A toy penguin sits in a two-part eggshell; this is the front half, 100,000 a year. Datum: the toy's upright axis, floor at z = 0, y forward, sizes in mm. It wraps a round body of radius 59.4 at z = 32, 60 at 40 and 58.9 at 48, and must hold it up and down. A round battery box of radius 36.5 passes through the bottom, z = 2 to 4.3. The rear half meets it at y = 0, with ST2.2 × 8 screws from behind at x = ±47.5, z = 15.

Each foot's oval ankle, 18 across, rests outside at x = ±33, z = 20.5. Its 4.6 boss ends at y = 39.5 on x = ±34, z = 17, and takes an ST2.2 screw (head 4.2) from inside. Its 3.1 peg is at x = ±27.8, z = 19.5. A child may pull the toe, at y = 79, down with 70 N. The rim should look cracked, between z = 40 and 60. It must leave free a play button, 11 across, at x = 0, z = 55, and stay below a strap that stands 2.5 proud of the body and whose lower edge falls from z = 52.6 at x = 36 to 43.3 at the seam, x = 60.

The shell has to trap the body and carry two feet. I mould it in ABS with a 1.8 mm wall, drawn along y, so that bosses, foot pockets and peg holes need no slides.

The inside follows the body with about 0.4 mm of room at the belly and closes in above and below it, which holds the body without a fastener. The mouth has a radius of 36.6, 0.1 clear of the battery box. Along the seam a tongue 1.5 mm high, from z = 22 to 41, enters the rear half.

Each foot's boss sits in a 5 mm pocket, 0.2 mm clear all round, and its peg enters a 3.3 mm hole. A flat inside leaves 1.8 mm under the screw's head. A toe pull can pry with 70 × 42 / 6 = 490 N, or 21 MPa in shear round that head, so this spot must be pull-tested. The rim's corners are rounded to 9 mm, so the cracked look has no sharp points.

CAD program (CadQuery, mm):

```python
"""Egg front."""

import math
import cadquery as cq

WALL = 1.8
RIB = 1.1
DRAFT = 0.6
LIP_HIGH, LIP_LAND, LIP_PLAY = 1.5, 0.85, 0.1  # tongue on each front half, rebate in each rear half
PLAY = 0.2
CHAMFER = 0.3  # lead-in on pins, shafts and bores
REACH = 80  # past every shell
PILOT, PILOT_DEEP, SCREW_HOLE, BOSS_D = 1.8, 14, 2.4, 4.6
WELL_D, WELL_WALL, WELL_FLOOR = 4.5, 1.1, 1.8
EGG = ((31, 0), (40.3, 4), (48.9, 10), (57.4, 20), (61.6, 32), (62.2, 40), (61.2, 48), (58.9, 56), (56, 62))
EGG_MOUTH = 36.6  # radius of the opening round the battery box
EGG_LIP = (22, 41)  # from and to what height the halves interlock
EGG_WAVE = (
    (-66, 49.3), (-51, 56), (-37, 47), (-19, 58), (0, 45), (17, 56), (28, 50.5), (39, 52.4), (66, 40.8),
)  # corners of the rim (x, z); on the right it runs under the strap
WAVE_R, WAVE_DRAFT = 9, 1.5
EGG_SCREW = (47.5, 15, 0)  # x, z, and the y at which well and boss meet
FOOT_SCREW = (34, 17, 39.5)
FOOT_PEG, FOOT_PEG_D = (27.8, 19.5, 46), 3.2


def tan(degrees):
    return math.tan(math.radians(degrees))


def contour(outline, inset=0, count=20):
    """Points along an outline, moved inward by inset."""
    line = cq.Edge.makeSpline([cq.Vector(*p) for p in outline])
    points = []
    for k in range(count + 1):
        p, t = line.positionAt(k / count), line.tangentAt(k / count)
        points.append((p.x - inset * t.y, p.y + inset * t.x))
    return points


def region(outline, inset=0):
    """All between an outline and the axis."""
    points = contour(outline, inset)
    return cq.Workplane("XZ").spline(points).lineTo(0, points[-1][1]).lineTo(0, points[0][1]).close()


def skin(outline, inset=0):
    """The front half of a region's solid of revolution."""
    return region(outline, inset).revolve(180, (0, 0, 0), (0, 1, 0))


def rod(x, z, y0, y1, d, draft=0):
    """Diameter d at y0, growing by the draft toward y1."""
    length = abs(y1 - y0)
    start, way = cq.Vector(x, y0, z), cq.Vector(0, math.copysign(1, y1 - y0), 0)
    if draft:
        return cq.Workplane(obj=cq.Solid.makeCone(d / 2, d / 2 + length * tan(draft), length, start, way))
    return cq.Workplane(obj=cq.Solid.makeCylinder(d / 2, length, start, way))


def bore(x, z, y0, y1, d, draft=0):
    """A hole like that, with a lead-in at y0."""
    lead_in = rod(x, z, y0, y0 + math.copysign(2 * CHAMFER, y1 - y0), d + 2 * CHAMFER, -45)
    return rod(x, z, y0, y1, d, draft).union(lead_in)


def web(x, z, y0, y1, way, length):
    """A rib that runs from (x, z) in that direction."""
    grow = (y1 - y0) * tan(DRAFT)
    return (
        cq.Workplane("XZ", origin=(x, y1, z))
        .transformed(rotate=(0, 0, way))
        .center(length / 2, 0)
        .rect(length + 2 * grow, RIB + 2 * grow)
        .extrude(y1 - y0, taper=DRAFT)
    )


# The shell's half
shell = skin(EGG).cut(skin(EGG, WALL)).cut(cq.Workplane("XY").circle(EGG_MOUTH).extrude(REACH, both=True))

# The tongue
tongue = (
    region(EGG, LIP_LAND + LIP_PLAY)
    .extrude(LIP_HIGH)
    .cut(region(EGG, WALL).extrude(LIP_HIGH))
    .intersect(
        cq.Workplane("XZ", origin=(0, 0, sum(EGG_LIP) / 2))
        .rect(2 * REACH, EGG_LIP[1] - EGG_LIP[0])
        .extrude(LIP_HIGH)
    )
    .mirror("YZ", union=True)
)

# All that lies above the eggshell's wavy rim
pivot = EGG[-3][1]
corners = [*EGG_WAVE, (EGG_WAVE[-1][0], REACH), (EGG_WAVE[0][0], REACH), EGG_WAVE[0]]
wave = cq.Sketch().polygon([(x, z - pivot) for x, z in corners]).vertices("not(<X or >X)").fillet(WAVE_R)
over_wave = (
    cq.Workplane("XZ", origin=(0, 0, pivot))
    .transformed(rotate=(-WAVE_DRAFT, 0, 0))
    .placeSketch(wave)
    .extrude(REACH, both=True)
)

# Screw bosses, each tied to the wall
x, z, meet = EGG_SCREW
added = rod(x, z, meet, REACH, BOSS_D, DRAFT).union(web(x, z, meet + 2, REACH, -45, 12))
cut = bore(x, z, meet, meet + PILOT_DEEP, PILOT, -DRAFT)

# For each foot: a pocket outside for its boss, a flat inside for the screw's head, and a hole for its peg
x, z, seat = FOOT_SCREW
head = seat - WELL_FLOOR
added = added.union(rod(x, z, head, REACH, BOSS_D + 2 * PLAY + 2 * WELL_WALL, DRAFT))
cut = (
    cut.union(rod(x, z, seat, REACH, WELL_D + 2 * (PLAY + 0.05), DRAFT))
    .union(rod(x, z, seat, head, SCREW_HOLE))
    .union(rod(FOOT_PEG[0], FOOT_PEG[1], seat, REACH, FOOT_PEG_D + PLAY / 2))
)

# Bosses and ribs end in the shell's wall
added = added.intersect(skin(EGG, WALL / 2))

result = (
    shell.union(tongue)
    .cut(over_wave)
    .union(added.mirror("YZ", union=True))
    .cut(cut.mirror("YZ", union=True))
)
```
